Body of the inner case of an optical detector, lowest unit of a stack; 1,500 a year. It carries the optics and the mains parts, and is earthed. Datum: x back from the front seam, y left from the middle, z up from the underside.

It stands on ribs at z = 15, with 2.9 mm screws at (135, -148) and (330, 120). A lid lies on it at z = 133.5; M3 screws hold lid and top at x = 80 and 409, y = ±120, where up to 550 N comes down.

The front face is at x = 70. A 30 mm lamp at y = 75 and a flow cell at y = -30, both at z = 56, screw through it into an optics housing behind, with M3 at ±21 and ±13 mm sideways. M3 screws from below hold the housing at (95, 15) and (185, 22).

The rear face, at x = 419, takes a 27.5 x 32 mm mains inlet at y = 134, z = 42, and sockets at z = 90. A screwed plate shuts the 128 x 14 mm card slot at z = 113, and a snap-in cap the 40 x 12 mm port at y = 57. A foam block fills x = 300 to 417, y = -156 to 112. Hands reach the rear.

Nearly everything in the unit hangs on this part, so it must be open while it is being filled. It is a U of 1 mm galvanised steel, cut flat and then bent: floor, front and rear in one piece, 310 mm wide, with sides and top left to the lid. Steel also gives the earth path.

Front and rear end in lips turned inward, 18.5 mm wide. The screws and the weight from above meet them 10 mm from the upright panels. One millimetre of sheet holds only two turns of M3, so each hole has a drawn collar 1.1 mm high, which makes four.

Lamp and cell screws pass through 3.4 mm clearance holes into the optics housing. The sheet is only clamped between them, so its bends do not set the optical alignment.

Three tabs cut from the floor stand 5.5 mm high and stop the foam block towards the front and the left, without brackets. The edges of the rear openings are broken by 0.25 mm for the hand.

The part in FreeCAD (millimetres):

```python
"""Detector chassis."""

import FreeCAD as App
import Part
from FreeCAD import Vector

HEIGHT = 140
TOP_H = 15
FEET = [(x, y) for x in (80, 409) for y in (-120, 120)]  # screw holes in the lips; the feet of the unit above stand over them
BASE_SCREWS = [(135, -148), (330, 120)]
BUTTON = (136, 8)
LAMP_Y = -146
PIPE = (10, 4)
PIPE_Z = 6
SHEET, BEND_R, LIP, EDGE_BREAK = 1, 1, 18, 0.25
CASE_X, CASE_Y, FLOOR, HEADROOM = (70, 419), 155, 16, 6.5
PANEL, BEHIND = CASE_X[0], CASE_X[0] + SHEET
LANCE, COLLAR_H = (10, 6), 1.1
FOAM_X = (300, 417)
FOAM_Y = (-156, 112)
BOARD_Z = HEIGHT - 58
SWITCH_AT, INLET_AT, INLET_CUT, STUD_AT = (320, BUTTON[0], 24), (134, 42), (27.5, 32), (365, 146)
LINK_Y, SERIAL_Y, COAX_Y, CAP_Y, SOCKET_Z = (-19, -2), (-92, -54), -135, 57, 8
JACKS = [(-12.5, 0), (12.5, 0)]
FAN_GRILLE, SLOT, UPPER_VENTS = (-65, 46), (14, 3, 1.4), (-112, 112)
SLOT_DOWN = 27
SLOT_SCREWS = [(-70, 3), (70, 3)]
BEAM = 56
SOURCE_Y = 75
CELL_Y = -30
OPTICS_FEET = [(95, 15), (185, 22)]
HOOD_SCREWS = [(38.5, 95), (147.5, 95)]  # tapped M4
LAMP_SCREWS, CELL_SCREWS = [(0, -21), (0, 21)], [(0, -13), (0, 13)]
BALLAST_AT, UNIT_FEET = (255, 40), [(0, -35), (0, 35)]
X, Y, Z = Vector(1, 0, 0), Vector(0, 1, 0), Vector(0, 0, 1)


def block(size, corner, way, r=0):
    """Box with its edges along way rounded."""
    box = Part.makeBox(*size, corner)
    if not r:
        return box
    return box.makeFillet(r, [e for e in box.Edges if abs(e.tangentAt(e.FirstParameter).dot(way)) > 0.5])


def rods_x(x, depth, at):
    return [Part.makeCylinder(d / 2, depth, Vector(x, y, z), X) for y, z, d in at]


def rods_z(z, depth, at):
    return [Part.makeCylinder(d / 2, depth, Vector(x, y, z), Z) for x, y, d in at]


def spots(middle, offsets, *size, swap=False):
    return [(middle[0] + (b if swap else a), middle[1] + (a if swap else b), *size) for a, b in offsets]


def grid(pitch, nu, nv):
    return [((i - (nu - 1) / 2) * pitch, (j - (nv - 1) / 2) * pitch) for i in range(nu) for j in range(nv)]


BARRIER_AT, BARRIER_D = (-110, 100), 6  # it watches the front cover
LEAD_HOLE, GROMMET_D = (-146, 30), 10
GROMMETS = [LEAD_HOLE, (128, 70)]
FRONT_CUTS = [(SOURCE_Y, BEAM, 31), (CELL_Y, BEAM, 10), *spots((SOURCE_Y, BEAM), LAMP_SCREWS, 3.4, swap=True),
              *spots((CELL_Y, BEAM), CELL_SCREWS, 3.4, swap=True), *spots((0, 0), GROMMETS, GROMMET_D), (*BARRIER_AT, BARRIER_D)]
FLOOR_SCREWS = spots(BALLAST_AT, UNIT_FEET) + OPTICS_FEET
CASE_LANCES = [(FOAM_X[0] - 0.5, -45, 90), (FOAM_X[0] - 0.5, 95, 90), (404, FOAM_Y[1] + 0.5, 0)]  # root of the tab, and its turn


def grille(middle, columns, rows):
    return spots(middle, [(u, v) for u, _ in grid(17, columns, 1) for _, v in grid(6, 1, rows)], *SLOT)


def rear_cuts():
    z, cuts = BOARD_Z + SOCKET_Z, [(*INLET_AT, *INLET_CUT)]
    for y in SERIAL_Y:
        cuts += [(y, z, 18, 10), *spots((y, z), JACKS, 3.4)]
    cuts += [(sum(LINK_Y) / 2, z, 35, 14), (CAP_Y, z, 40, 12)]  # the address is set over the link, with no switch
    cuts += grille(FAN_GRILLE, 6, 9)
    for y in UPPER_VENTS:
        cuts += grille((y, HEIGHT - SLOT_DOWN), 4, 4)
    cuts += [(0, HEIGHT - SLOT_DOWN, 128, 14)]
    cuts += grille((60, 33), 4, 3)  # air for the supply
    return cuts + [(COAX_Y, z, 13)]


def brushed(u, v=None, r=0):
    """Cut-out in the rear face, with its edges broken for the hand."""
    inside, mouth_x = CASE_X[1] - SHEET, CASE_X[1] - EDGE_BREAK
    if v is None:
        tool = Part.makeCylinder(u / 2, SHEET, Vector(inside, 0, 0), X)
        mouth = Part.makeCylinder(u / 2 + EDGE_BREAK, 2 * EDGE_BREAK, Vector(mouth_x, 0, 0), X)
    else:
        tool = block((SHEET, u, v), Vector(inside, -u / 2, -v / 2), X, r)
        wide, high = u + 2 * EDGE_BREAK, v + 2 * EDGE_BREAK
        mouth = block((2 * EDGE_BREAK, wide, high), Vector(mouth_x, -wide / 2, -high / 2), X, r + EDGE_BREAK if r else 0)
    mouth = mouth.makeChamfer(EDGE_BREAK, [e for e in mouth.Edges if e.CenterOfMass.x < mouth_x + EDGE_BREAK / 2])
    return tool.fuse(mouth)


under_lip = HEIGHT - HEADROOM - SHEET
length, width, bottom = CASE_X[1] - CASE_X[0], 2 * CASE_Y, FLOOR - SHEET

# Folded sheet, open at both sides and between the lips
outer = block((length, width, under_lip + SHEET - bottom), Vector(PANEL, -CASE_Y, bottom), Y, BEND_R + SHEET)
inner = block((length - 2 * SHEET, width, under_lip - FLOOR), Vector(BEHIND, -CASE_Y, FLOOR), Y, BEND_R)
lip = SHEET / 2 + LIP
gap = Part.makeBox(length - 2 * lip, width, 3 * SHEET, Vector(PANEL + lip, -CASE_Y, under_lip - SHEET))
chassis = outer.cut([inner, gap])
chassis = chassis.makeChamfer(EDGE_BREAK, [e for e in chassis.Edges if abs(e.CenterOfMass.y) > CASE_Y - 0.01])

# Notch for the light pipe
notch_z = HEIGHT - TOP_H + PIPE_Z - PIPE[1] / 2
openings = [Part.makeBox(LIP + 1, LAMP_Y + 7 + CASE_Y, HEIGHT - notch_z, Vector(PANEL, -CASE_Y, notch_z))]

# Tabs that stand up from the floor, and the openings that they leave
tabs = []
for x, y, turn in CASE_LANCES:
    place = App.Placement(Vector(x, y, bottom), App.Rotation(Z, turn)).toMatrix()
    openings.append(Part.makeBox(LANCE[0], LANCE[1], SHEET, Vector(-LANCE[0] / 2, 0, 0)).transformed(place))
    tabs.append(Part.makeBox(LANCE[0], SHEET, LANCE[1] + SHEET / 2, Vector(-LANCE[0] / 2, -SHEET / 2, 0)).transformed(place))

# Collars for the threads
slot_screws = spots((0, HEIGHT - SLOT_DOWN), SLOT_SCREWS)
collars = rods_z(under_lip - COLLAR_H, COLLAR_H, spots((0, 0), FEET, 3 + SHEET))
collars += rods_x(BEHIND, COLLAR_H, spots((0, 0), HOOD_SCREWS, 4 + SHEET))
collars += rods_x(CASE_X[1] - SHEET - COLLAR_H, COLLAR_H, spots((0, 0), slot_screws, 3 + SHEET))
chassis = chassis.cut(openings).fuse(tabs + collars).removeSplitter()

holes = rods_z(under_lip - 2, 4, spots((0, 0), FEET, 3))
holes += rods_x(PANEL, 3, spots((0, 0), HOOD_SCREWS, 4))
holes += rods_x(CASE_X[1] - 3, 3, spots((0, 0), slot_screws, 3))
holes += rods_x(PANEL, SHEET, FRONT_CUTS)
holes += rods_z(bottom, SHEET, spots((0, 0), BASE_SCREWS + FLOOR_SCREWS, 3.6) + [(*STUD_AT, 4)])
holes.append(Part.makeBox(10, 10, SHEET, Vector(SWITCH_AT[0] - 6 - 5, BUTTON[0] - 5, bottom)))
chassis = chassis.cut(holes)

cuts = rear_cuts()
tools = {size: brushed(*size) for size in dict.fromkeys(cut[2:] for cut in cuts)}
chassis = chassis.cut([tools[cut[2:]].translated(Vector(0, cut[0], cut[1])) for cut in cuts])

result = chassis
Part.show(result)
```
